Design a footrest for an operator on a high stool at a test bench. It spans the knee space between two steel side walls whose faces are 414.6 mm apart. Behind each wall a frame tube offers two M4 threads, all at one height and 120 mm apart from front to back. Take the front pair as the datum: the knee space's rear panel is 139 mm behind it, and the frame's underside is 15 mm below. The walls may be a millimetre or so out of place after welding. Both feet can press down with 300 N at mid-span, in shoes that carry grit, and shins touch the front edge. We need 20 a year, removable for cleaning.

A flat 2 mm sheet across the span would fail: 300 N at the middle gives 300 × 412 / 4 = 30,900 N·mm, and on 194 × 2 mm that is 240 MPa, above the 140 MPa that DC01 is sure to bear. So all four edges are folded down by 30 mm. The tray then sees about 29 MPa at the lower edge of its flanges.

The folds do two more jobs. The end flanges take the screws, through 5.5 mm holes 15 mm below the top, and the front one shows a rounded bend to the shins.

The tray is 412.6 mm wide, which leaves 1 mm at each wall for a shim washer. Shims are picked at assembly, so a frame that is slightly out doesn't strain the tray. It is 194 mm deep and ends 1 mm before the rear panel.

Laser-cut and folded, it is powder coated on its own, because it is screwed in and can be taken out. Before folding, every cut edge is brushed round to 0.3 mm from both faces, so that the flanges' edges don't cut shins or the hands that lift the tray out. The program doesn't draw this rounding.

CAD program (FreeCAD, mm):

```python
"""Ledge. Stiff enough for the operator's feet.

Its top is z = 0. The front pair of threads lies at y = -39, z = -15, and the middle of the span at x = -36.5.
"""

import math

import FreeCAD as App
import Part
from FreeCAD import Vector

DOWN = Vector(0, 0, -1)
RIGHT = Vector(1, 0, 0)
LOOSE = {4: 5.5, 5: 6.6}  # clearance holes that meet a weldment
SHIM_T = 1  # nominal: shims are picked at assembly

Y_FRONT, Y_BACK = -333, 375
Y_MIDDLE = (Y_FRONT + Y_BACK) / 2
TUBE = 50
Z_BASE = 108
KNEE_X = {-1: -245, 1: 172}  # the knee opening's two sides
MID_POST_Y = 75
KNEE_BACK_Y = MID_POST_Y + TUBE / 2
RAIL_HOLES_Y = (-260, -60, 60, 260)
RAIL_HOLE_Z = 123
PANEL_T = 1.2
PLATE_T = 2
LEDGE_Y, LEDGE_H = -95, 30


def flange(a, b, up, height, t):
    """Folds a flange toward up along the edge a to b of a sheet's outer face; seen from up, the sheet lies on the left."""
    along = (b - a).normalize()
    out = along.cross(up)

    def at(u, v):
        return a + out * u + up * v

    c = math.sqrt(0.5)
    section = Part.Wire([
        Part.Arc(at(0, 0), at(2 * t * c, 2 * t * (1 - c)), at(2 * t, 2 * t)).toShape(),
        Part.LineSegment(at(2 * t, 2 * t), at(2 * t, height)).toShape(),
        Part.LineSegment(at(2 * t, height), at(t, height)).toShape(),
        Part.LineSegment(at(t, height), at(t, 2 * t)).toShape(),
        Part.Arc(at(t, 2 * t), at(t * c, 2 * t - t * c), at(0, t)).toShape(),
        Part.LineSegment(at(0, t), at(0, 0)).toShape(),
    ])
    return Part.Face(section).extrude(b - a)


def pan(x, y, height, t):
    """A rectangular sheet with its outer face on z = 0 and all four edges folded down to height."""
    x0, x1 = x[0] + 2 * t, x[1] - 2 * t
    y0, y1 = y[0] + 2 * t, y[1] - 2 * t
    sheet = Part.makeBox(x1 - x0, y1 - y0, t, Vector(x0, y0, -t))
    flat = [Vector(x0, y0, 0), Vector(x0, y1, 0), Vector(x1, y1, 0), Vector(x1, y0, 0)]
    flanges = []
    for a, b in zip(flat, flat[1:] + flat[:1]):
        gap = (b - a).normalize() * 0.3  # keeps two flanges apart at a corner
        flanges.append(flange(a + gap, b - gap, DOWN, height, t))
    return sheet.multiFuse(flanges).removeSplitter()


x = (KNEE_X[-1] + PANEL_T + SHIM_T, KNEE_X[1] - PANEL_T - SHIM_T)
ledge = pan(x, (LEDGE_Y, KNEE_BACK_Y - 1), LEDGE_H, PLATE_T)
for y in RAIL_HOLES_Y[1:3]:
    mouth = Vector(x[0], Y_MIDDLE + y, RAIL_HOLE_Z - Z_BASE - LEDGE_H)
    ledge = ledge.cut(Part.makeCylinder(LOOSE[4] / 2, x[1] - x[0], mouth, RIGHT))

result = ledge
Part.show(result)
```
